- The bone of a robot's right forearm: carries the wrist's servo and bearings from the elbow's fork.
- Datum: the wrist axis, running down from the elbow's centre and leaning 6° inward; distances along it.
- Fork: level floor 36 below the elbow, M3 screws at ±15 across, ±5.5 fore and aft.
- Servo: face at 94, body 26 up from it, 20 thick; 9.5 inward, 24.5 outward; M2 threads in its rear side, 4 inward and 19 outward, at 81.
- Spindle: in two 20 × 32 × 7 bearings, outer faces at 120 and 158. It centres them.
- Hand: stop lug, in front at rest, 95° wide, tip at 158.6, radii 14 to 18.8; travel ±85°.
- Covers: M3 at 58 (5 outward), 122 and 144 (27 outward).
- Room at the bearings: 22 inward, 39 outward, 25 fore and aft; inward plus forward under 33 at 120, and under 29 at 158.
- Load: 19.5 N m at the elbow from a force fore or aft, 297 down.
- 120 a year.

A plate behind the servo is the obvious start, but 19.5 N m at the elbow is still 15 N m at 70 mm down. A plate of 40 × 4 mm would see 15,000 / 107 = 140 MPa, and PA12 holds about 42. So I give it depth: a 6 mm wall on the inner side runs forward from the plate, and two ribs stand 8 mm proud behind. On the outer side a gusset ends at 66, just above the servo, so the servo slides in from the front. I estimate 31 MPa at the worst place, to be tested.

Printing in PA12 makes this one piece with the 10 mm thick head, whose four inserts take the fork's screws, and with the bearing tube, 38 mm outside.

A printed bore is no press fit. The seats are 32.4 mm, and the bearings are bonded against shoulders while the spindle centres them. Under the tube a 95° lug, 3.4 mm high, meets the hand's lug: 360 - 190 leaves 170°, or ±85°.

The model, in FreeCAD:

```python
"""Right forearm tray. The origin is the elbow's centre, and Z points up the wrist axis, so distances down it are negative; -Y is forward. It is drawn for the left arm, with +X outward, and mirrored at the end."""

import FreeCAD as App
import Part
from FreeCAD import Vector

X = Vector(1, 0, 0)
Y = Vector(0, 1, 0)
Z = Vector(0, 0, 1)
CLEAR = {2: 2.4, 2.5: 2.9, 3: 3.4, 4: 4.5, 5: 5.5, 6: 6.6}  # clearance holes
INSERT = {3: 4, 4: 6}  # lengths of the heat-set inserts
FOREARM_LEAN = 6  # the wrist axis runs inward by this angle
STOP_PAST = 5
BEARINGS = {"6704": (20, 27, 4), "6801": (12, 21, 5), "6804": (20, 32, 7), "6805": (25, 37, 7), "F623": (3, 10, 4), "F688": (8, 16, 4)}
FORK_T = 2
SMALL_SERVO = dict(w=20, t=26, nose=9.5, tail=24.5, horn=16, horn_t=3, pcd=12, m=2)
SMALL_SERVO_HOLES = (-4, 19)
FORK_DEEP = 34
ELBOW_FORK = dict(wide=24, idler="F688", screws=[(x, y) for x in (-15, 15) for y in (-5.5, 5.5)], clutch=True)
WRIST_FACE = -94
WRIST_SEATS = (-158, -120)
WRIST_RANGE, WRIST_LUG = 80, 3.4  # a lug each on tray and palm stops a hand that is twisted, before the fingers' lead goes taut
TRAY_Y, FOREARM_SCREWS = (10, 14), [(5, -58), (27, -122), (27, -144)]
TRAY_FRONT, TRAY_BACK, TRAY_RIB_X, TRAY_RAMP = -11, 22, (10.5, 16.5), 14
TRAY_GUSSET, TRAY_SWELL, TRAY_SWELL_RAMP = -66, 21, 20  # the gusset ends above the wrist's servo; the wall swells to that x round the upper bearing's way in


def block(x0, x1, y0, y1, z0, z1):
    return Part.makeBox(x1 - x0, y1 - y0, z1 - z0, Vector(x0, y0, z0))


def rod(d, at, way, length):
    return Part.makeCylinder(d / 2, length, Vector(at), way)


def drill(shape, d, points, way, depth):
    return shape.cut([rod(d, p, way, depth) for p in points])


def outline(points):
    corners = [Vector(*p) for p in points]
    return Part.Face(Part.makePolygon(corners + corners[:1]))


def prism_y(points, start, end):
    """An outline of (x, z), from y = start to end."""
    return outline([(x, start, z) for x, z in points]).extrude(Y * (end - start))


def prism_x(points, start, end):
    """An outline of (y, z), from x = start to end."""
    return outline([(start, y, z) for y, z in points]).extrude(X * (end - start))


def spun(points, angle=360):
    """A section (radius, height) revolved about Z."""
    return outline([(r, 0, z) for r, z in points]).revolve(Vector(0, 0, 0), Z, angle)


LEAD = 0.4


def stepped(steps, out, lead=LEAD):
    """The outline (radius, height) of diameters (d, from, to), with a lead-in on each edge; out is 1 for a shaft, -1 for a bore."""
    points = []
    for k, (d, low, high) in enumerate(steps):
        r = d / 2
        rise = out * (r - steps[k - 1][0] / 2) if k else r
        points += [(r - out * lead, low)] * (rise > lead) + [(r, low + lead * (rise > 0))]
        points += [(r, high - lead), (r - out * lead, high)] if k == len(steps) - 1 or out * (d - steps[k + 1][0]) > 0 else [(r, high)]
    return points


def screw_boss(at, way, m):
    """The hole for an insert in a boss that starts at a joint face."""
    return rod(m + 1, at, way, INSERT[m] + 3)


def wrist_lug(inner, outer, foot):
    """The cut that leaves one of the wrist's two stops on a ring, a sector that hangs down from foot; the two lie opposite. It also gives the rest of the ring its lead-in."""
    arc, tip = 180 - WRIST_RANGE - STOP_PAST, foot - WRIST_LUG
    section = [(inner - 1, foot + LEAD + 1), (inner + LEAD, foot), (outer + 1, foot), (outer + 1, tip - 1), (inner - 1, tip - 1)]
    return spun(section, 360 - arc).rotated(Vector(0, 0, 0), Z, 90 + arc / 2)


def make_left_forearm_tray():  # carries the wrist's servo and both its bearings, about the wrist axis
    level, top, (_, seat, wide), (low, high) = App.Rotation(Y, -FOREARM_LEAN), -FORK_DEEP - FORK_T, BEARINGS["6804"], WRIST_SEATS
    root, crown, foot, way, (near, far) = top - 6, WRIST_FACE + 10, high - 10, seat + 1.5, TRAY_RIB_X
    tip = low - WRIST_LUG
    wall = [(-near, root), (-far, root), (-far, crown + TRAY_SWELL_RAMP), (-TRAY_SWELL, crown), (-TRAY_SWELL, high), (-far, high - TRAY_SWELL_RAMP), (-near, high - TRAY_SWELL_RAMP)]
    gusset = [(TRAY_Y[0], root), (TRAY_FRONT, root), (TRAY_FRONT, root - TRAY_RAMP), (0, TRAY_GUSSET), (TRAY_Y[0], TRAY_GUSSET)]
    rib = [(TRAY_Y[0], root), (TRAY_Y[1], root), (TRAY_BACK, root - TRAY_RAMP), (TRAY_BACK, foot + TRAY_RAMP), (TRAY_Y[1], foot), (TRAY_Y[0], foot)]

    head = block(-20, 20, TRAY_FRONT, TRAY_Y[1], top - 10, top).rotated(Vector(0, 0, 0), Y, -FOREARM_LEAN)
    plate = prism_y([(-14, root), (20, root), (34, -110), (34, -152), (-14, -152)], TRAY_Y[0], TRAY_Y[1])
    plate = plate.makeFillet(2, [e for e in plate.Edges if e.BoundBox.YLength > 1])
    shell = rod(seat + 11, (0, 0, foot), Z, crown - foot).common(block(-30, 30, 4, 30, low, 0))
    shell = shell.cut(block(-near, 30, 0, TRAY_Y[0], WRIST_FACE - 1, 0))  # a half shell round the upper bearing's way in
    tray = head.multiFuse([
        plate,
        prism_y(wall, TRAY_Y[0], TRAY_FRONT),
        prism_x(gusset, near, far),
        prism_x(rib, -near, -far),
        prism_x(rib, near, far),
        rod(seat + 6, (0, 0, tip), Z, high - tip),
        shell,
    ]).removeSplitter()

    tray = drill(tray, way, [(0, 0, high)], Z, WRIST_FACE - high)
    tray = tray.cut(block(-way / 2, 0, TRAY_FRONT, 0, high, WRIST_FACE))
    tray = tray.cut(spun([(0, tip), *stepped([(seat + 0.4, tip, low + wide), (28, low + wide, high - wide), (seat + 0.4, high - wide, high)], -1), (0, high)]))  # the bearings are bonded against these shoulders, centred by the spindle
    tray = tray.cut(wrist_lug((seat + 0.4) / 2, (seat + 6) / 2, low))
    tray = drill(tray, CLEAR[3], [(x, TRAY_Y[0], z) for x, z in FOREARM_SCREWS], Y, 4)
    tray = drill(tray, CLEAR[2], [(x, TRAY_Y[0], WRIST_FACE + SMALL_SERVO["t"] / 2) for x in SMALL_SERVO_HOLES], Y, 4)
    down = level.multVec(Vector(0, 0, -1))
    tray = tray.cut([screw_boss(level.multVec(Vector(x, y, top)), down, 3) for x, y in ELBOW_FORK["screws"]])
    return tray.removeSplitter()


part = make_left_forearm_tray()

result = part.mirror(Vector(0, 0, 0), X)
Part.show(result)
```
